A robot arm stands on a cast base that is open underneath. Cables and connectors lie inside, and the opening has to be closed against workshop dust.

- The opening is 316 mm across. Round it is a machined recess, 351 mm across and 2 mm deep, that faces the floor.
- The recess has four M5 threads on a 335 mm circle, at 45° to the base's sides.
- The mouth of the recess is 12 mm above the floor. Nothing may touch the floor.
- It carries no load but its own weight, and some shaking when the arm stops hard.
- It comes off only for repairs. Liquid gasket may be used.
- 0 to 40 °C, dry dust, IP50.
- 400 a year.

This piece only keeps dust out, so a flat disc is enough. I laser cut it from 1.52 mm DC01 steel sheet and have it zinc plated. It needs no bends and no tooling.

It is 350 mm across, which leaves 0.5 mm all round in the recess, and it bears on a ring 17 mm wide round the opening. That is room for a bead of liquid gasket. At 1.52 mm it lies just inside the 2 mm recess.

Four 5.5 mm holes match the threads, with 4.75 mm of sheet left outside each. The screws clamp only 1.52 mm, too little to keep their tension when the arm shakes, so each gets a 1.8 mm pair of wedge-locking washers. With a 5 mm head, that stands 12 − (1.52 + 1.8 + 5 − 2) = 5.7 mm clear of the floor.

CAD program (build123d, mm):

```python
"""Base cover."""

import math
from dataclasses import dataclass, replace
from build123d import *

DRILL_POINT = 140
PITCH = {3: 0.5, 4: 0.7, 5: 0.8, 6: 1, 8: 1.25, 10: 1.5, 12: 1.75, 14: 2}
TAP_DRILL = {3: 2.5, 4: 3.3, 5: 4.2, 6: 5, 8: 6.8, 10: 8.5, 12: 10.2, 14: 12}
CLEARANCE = {3: 3.4, 4: 4.5, 5: 5.5, 6: 6.6, 8: 9, 10: 11, 12: 13.5, 14: 15.5}
COUNTERBORE = {3: 6.5, 4: 8, 5: 10, 6: 11, 8: 15, 10: 18, 12: 20, 14: 24}
LOCK_WASHER_T = 1.8
SHEET = 1.52


def polar(r, angle):
    return r * math.cos(math.radians(angle)), r * math.sin(math.radians(angle))


def circle_of(pcd, count, start=0):
    return [polar(pcd / 2, start + 360 * k / count) for k in range(count)]


@dataclass(frozen=True)
class Bolts:
    """A set of screws. place lies on the face that is tapped and looks toward the heads; grip is what they clamp."""

    d: int
    length: int
    grip: float
    points: list
    place: Location
    through: float = 0  # the wall, where the thread runs right through it
    passage: float = 0  # how far the drill goes on, under a grease plug
    kind: str = "ISO4762"
    fine: float = 0  # the pitch, where it is not the coarse one
    washer: float = 0  # under each head: a lock washer where the grip is too short to keep the preload, or a plain one on a slot
    flat: bool = False  # drilled with a flat bottom, where a point would come too near a room behind it

    def on(self, place):
        return replace(self, place=place * self.place)

    @property
    def pitch(self):
        return self.fine or PITCH[self.d]

    @property
    def core(self):
        return self.d - self.fine if self.fine else TAP_DRILL[self.d]

    @property
    def thread(self):
        return self.through or math.ceil(self.length - self.grip - self.washer + 1.6 * self.pitch)

    @property
    def drilled(self):
        return self.through or self.passage or math.ceil(self.thread + 2 * self.pitch)

    @property
    def heads(self):
        return [self.place * Pos(x, y, self.grip + self.washer) for x, y in self.points]


BASE_COVER_D = 350
BASE_COVER_BOLTS = Bolts(5, 12, SHEET, circle_of(335, 4, 45), Pos(), washer=LOCK_WASHER_T)
CUT = Mode.SUBTRACT


def disc(r, x=0, y=0):
    return Face(Wire.make_circle(r, Plane((x, y, 0))))


def polygon(points):
    return Face(Wire.make_polygon(points))


def prism(outline, place, start, end, mode=Mode.ADD):
    extrude(place * Pos(0, 0, start) * outline, end - start, dir=Plane(place).z_dir, mode=mode)


def holes(profile, place, points, mode=CUT):
    """Copies of one revolved hole."""
    cutter = Solid.revolve(Plane.XZ * polygon(profile), 360, Axis.Z)
    add([place * Pos(x, y) * cutter for x, y in points], mode=mode)


def point_of(d):
    return d / 2 / math.tan(math.radians(DRILL_POINT / 2))


def tapped(bolts):
    r, core = bolts.d / 2, bolts.core / 2
    floor = [(r, -bolts.through - 2), (0, -bolts.through - 2)] if bolts.through else [
        (r, -bolts.thread), (core, -bolts.thread), (core, -bolts.drilled), (0, -bolts.drilled - point_of(2 * core) * (not bolts.flat))]
    holes([(0, 0), (r, 0), *floor], bolts.place, bolts.points)


def cleared(bolts, sink=0, d=None):
    """Clearance holes, and a counterbore that far above the seat of each head."""
    r, wide = CLEARANCE[bolts.d] / 2, (d or COUNTERBORE[bolts.d]) / 2
    top = [(wide, bolts.grip), (wide, bolts.grip + sink)] * bool(sink)
    holes([(0, 0), (r, 0), (r, bolts.grip), *top, (0, bolts.grip + sink)], bolts.place, bolts.points)


outline = disc(BASE_COVER_D / 2)
thickness = SHEET
cleared_for = [BASE_COVER_BOLTS]
tapped_for = ()
windows = ()

with BuildPart() as piece:
    prism(outline, Location(), 0, thickness)
    for window in windows:
        prism(window, Location(), 0, thickness, CUT)
    for bolts in cleared_for:
        cleared(bolts)
    for bolts in tapped_for:
        tapped(bolts)

result = piece.part
```
